The part joins an antenna mast to the hollow tail neck of an underwater glider, and holds the fin that crosses the neck. x = 0 is the neck's end face; aft is positive.
- Neck: lined to a bore of 43.1 from x = -130 to -7; 55.6 outside diameter at its end.
- Fin: a vertical plate 7 thick from x = -122 to -45. Cross bolts at x = -110 and -62 are M6 from port, in sleeve nuts of 8 diameter from starboard.
- Mast: its end ferrule, 31.94 in diameter, starts at x = -15. A vertical 4.3 hole crosses it at x = +8.
- The antenna's 4.5 lead, with a plug of 12, must get from the mast to the front, past the fin.
- Loads: 1 kN pull along the mast; 100 N sideways at the antenna tip, x = +856.
- Seawater; the mast comes off with hand tools.
- 30 a year.

Nearly every interface is round, so the part is turned, from acetal, which doesn't corrode. A 43 mm body fills the lined neck, and a 53 mm head stops against the neck's end.

The mast's socket is 32 mm in bore and 69 deep. The head is slit 1 mm wide on both sides, so one M4 bolt at x = +8 draws it shut. The same bolt pins the ferrule: 1 kN on 12 mm of hole length by 4 mm is 21 MPa.

A milled slot, 84 × 7.2 mm, takes the fin. The bolt holes are 6.6 mm from port and 8.2 from starboard, to suit bolts and sleeve nuts.

The lead can't run through the middle, where the fin stands. A 24 × 14 mm window lets the plug out of the socket to starboard. From there the lead lies in an open groove 6 mm wide, so nothing has to be threaded through a long hole.

The part in build123d (millimetres):

```python
"""Antenna shoe. Here x runs aft from the glider's nose tip: the neck's end face, x = 0 in the text above, is at x = 1887. y points to starboard, z up."""

import math
from typing import NamedTuple
from build123d import *

AFT = (1, 0, 0)
UP = (0, 0, 1)
DOWN = (0, 0, -1)
STARBOARD = (0, 1, 0)
CLEARANCE = {2: 2.4, 2.5: 2.9, 3: 3.4, 4: 4.5, 5: 5.5, 6: 6.6}  # ISO 273, medium
LEAD_IN = 0.5


def tan(angle):
    return math.tan(math.radians(angle))


def moved(point, way, distance):
    return tuple(p + w * distance for p, w in zip(point, way))


def against(way):
    return tuple(-w for w in way)


def facing(point, way):
    """A place whose -z points along way: that of a screw, or of the hole that takes it."""
    across = Vector(way).cross(Vector(UP if abs(way[0]) > 0.99 else AFT))
    return Plane(point, x_dir=across, z_dir=against(way)).location


class Drilling(NamedTuple):
    """A hole from its mouth along way. pitch: it is tapped; run_out: plain core hole under a blind thread; coned: it ends in the drill's point."""
    at: tuple
    way: tuple
    d: float
    depth: float
    sink: float = 0
    pitch: float = 0
    run_out: float = 0
    blind: bool = False
    reamed: bool = False
    coned: bool = False
    sink_angle: float = 90

    def from_behind(self):
        return self._replace(at=moved(self.at, self.way, self.depth), way=against(self.way))


def drills(holes, proud=0.6):
    """The solids that a list of holes takes out of a piece."""
    tools = []
    for h in holes:
        r, core, flare = h.d / 2, (h.d - h.pitch) / 2, round(tan(h.sink_angle / 2), 9)
        mouth = [(h.sink / 2 + proud * flare, proud), (r, (r - h.sink / 2) / flare)] if h.sink else [(r, proud)]
        end = h.depth + (0 if h.blind else 0.8)
        foot = [(r, -end), (core, -end), (core, -end - h.run_out), (0, -end - h.run_out - h.coned * core * tan(31))] if h.run_out else [(r, -end), (0, -end - h.coned * r * tan(31))]
        section = Face(Wire.make_polygon([(u, 0, v) for u, v in [(0, proud), *mouth, *foot]]))
        tools.append(Solid.revolve(section, 360, Axis.Z).moved(facing(h.at, h.way)))
    return tools


def outline(points, plane=Plane.XY):
    """A closed sketch through points (u, v); (u, v, radius) is reached by an arc, clockwise if the radius is positive."""
    with BuildSketch(plane) as sketch:
        with BuildLine():
            for a, b in zip(points, [*points[1:], points[0][:2]]):
                if len(b) == 3:
                    RadiusArc(a[:2], b[:2], b[2])
                elif math.dist(a[:2], b) > 1e-6:
                    Line(a[:2], b)
        make_face()
    return sketch.sketch


def backwards(points):
    """The same line of points and arcs, run the other way."""
    return [points[-1][:2], *((*a[:2], -b[2]) if len(b) == 3 else a[:2] for a, b in zip(points[-2::-1], points[:0:-1]))]


def stepped(start, *steps, edge=LEAD_IN, bore=False):
    """Half section of diameters (d, length) in a row along x, with each outer corner chamfered."""
    points, x = [], start
    radii = [d / 2 for d, _ in steps]
    for k, (r, (_, length)) in enumerate(zip(radii, steps)):
        cuts = []
        for other in (k - 1, k + 1):
            rise = (r - radii[other]) * (-1 if bore else 1) if 0 <= other < len(radii) else 2 * edge
            cuts.append(min(edge, rise / 2) if rise > 0 else 0)
        a, b = (c * (1 if bore else -1) for c in cuts)
        points += [(x, r + a)] * bool(a) + [(x + abs(a), r), (x + length - abs(b), r)] + [(x + length, r + b)] * bool(b)
        x += length
    return points


def round_piece(outside, inside=None):
    """The section to revolve about x: the outside and the bore, both listed from front to back."""
    return outline([*outside, *backwards(inside or [(outside[0][0], 0), (outside[-1][0], 0)])])


NECK_END = 1887
RUDDER_FRONT, RUDDER_BACK, RUDDER_THICK = 1765, 1842, 7
RUDDER_BOLTS_X = (1777, 1825)
SLEEVE_NUT_D = 8
RUDDER_SLOT = (RUDDER_BACK - RUDDER_FRONT + 7, RUDDER_THICK + 0.6)
RUDDER_MIDDLE = (RUDDER_FRONT + RUDDER_BACK) / 2


def rudder_bolt_holes(radius, depth, sink=0):
    """For the bolts from port, and for their sleeve nuts from starboard, in a piece whose outside is radius(x)."""
    return [Drilling((x, side * radius(x), 0), (0, -side, 0), d, depth, sink) for side, d in ((-1, CLEARANCE[6]), (1, SLEEVE_NUT_D + 0.2)) for x in RUDDER_BOLTS_X]


SHOE_FRONT, SHOE_D, SHOE_HEAD_D, SHOE_BACK, SHOE_ROUND = 1757, 43, 53, 1917, 5
SOCKET_D, SOCKET_FLOOR = 32, 1848
SHOE_SLIT, SHOE_SLIT_FRONT = 1, NECK_END + 2
SHOE_SLOT = (RUDDER_SLOT[0], RUDDER_THICK + 0.2)
MAST_BOLT_X, MAST_BOLT_HOLE = 1895, 4.3  # it draws the slit head shut, and is a cross pin through ferrule and mast: 1 kN of pull bears on the shoe with 21 MPa
MAST_BOLT_SEATS = ((23, 8), (-21, 12))  # height and diameter, for its head and its nut
SHOE_GROOVE, SHOE_GROOVE_Z, SHOE_GROOVE_FLOOR, SHOE_WINDOW, SHOE_WINDOW_Z = 6, 10, 11.5, 14, 6
FERRULE_FRONT = 1872
SHOE_BOLT_HOLES = rudder_bolt_holes(lambda x: SHOE_D / 2, (SHOE_D - SHOE_SLOT[1]) / 2)
SHOE_PIN_HOLES = [Drilling((MAST_BOLT_X, 0, z), DOWN if z > 0 else UP, MAST_BOLT_HOLE, abs(z) - SOCKET_D / 2) for z, _ in MAST_BOLT_SEATS]
SHOE_PIN_SEATS = [Drilling((MAST_BOLT_X, 0, math.copysign(SHOE_HEAD_D / 2, z)), DOWN if z > 0 else UP, d, SHOE_HEAD_D / 2 - abs(z), blind=True) for z, d in MAST_BOLT_SEATS]
SHOE = [*stepped(SHOE_FRONT, (SHOE_D, NECK_END - SHOE_FRONT), (SHOE_HEAD_D, 10), edge=1)[:-2], (SHOE_BACK - SHOE_ROUND, SHOE_HEAD_D / 2), (SHOE_BACK, SHOE_HEAD_D / 2 - SHOE_ROUND, SHOE_ROUND)]
SHOE_BORE = [(SHOE_FRONT, 0), (SOCKET_FLOOR, 0), (SOCKET_FLOOR, SOCKET_D / 2), (SHOE_BACK - LEAD_IN, SOCKET_D / 2), (SHOE_BACK, SOCKET_D / 2 + LEAD_IN)]


def shoe_slot():
    with BuildSketch() as sketch:
        with Locations((RUDDER_MIDDLE, 0)):
            SlotOverall(*SHOE_SLOT)
    return sketch.sketch


def shoe_groove():
    with BuildSketch(Plane.XZ.offset(-SHOE_GROOVE_FLOOR)) as sketch:
        with Locations(((SHOE_FRONT + SOCKET_FLOOR) / 2, SHOE_GROOVE_Z)):
            SlotOverall(SOCKET_FLOOR - SHOE_FRONT + 3 * SHOE_GROOVE, SHOE_GROOVE)
    return sketch.sketch


def shoe_window():
    with BuildSketch(Plane.XZ) as sketch:
        with Locations(((SOCKET_FLOOR + FERRULE_FRONT) / 2, SHOE_WINDOW_Z)):
            RectangleRounded(FERRULE_FRONT - SOCKET_FLOOR, SHOE_WINDOW, 4)
    return sketch.sketch


with BuildPart() as shoe:
    revolve(round_piece(SHOE, SHOE_BORE), Axis.X)
    extrude(shoe_slot(), SHOE_D, both=True, mode=Mode.SUBTRACT)
    with Locations((SHOE_SLIT_FRONT, 0, 0)):  # the head is slit, and clamps the mast
        Box(40, 2 * SHOE_HEAD_D, SHOE_SLIT, align=(Align.MIN, Align.CENTER, Align.CENTER), mode=Mode.SUBTRACT)
    for way_out in (shoe_groove(), shoe_window()):
        extrude(way_out, SHOE_D / 2 + 1, dir=STARBOARD, mode=Mode.SUBTRACT)
    for holes in (SHOE_BOLT_HOLES, SHOE_PIN_SEATS, SHOE_PIN_HOLES):
        add(drills(holes), mode=Mode.SUBTRACT)

result = shoe.part
```
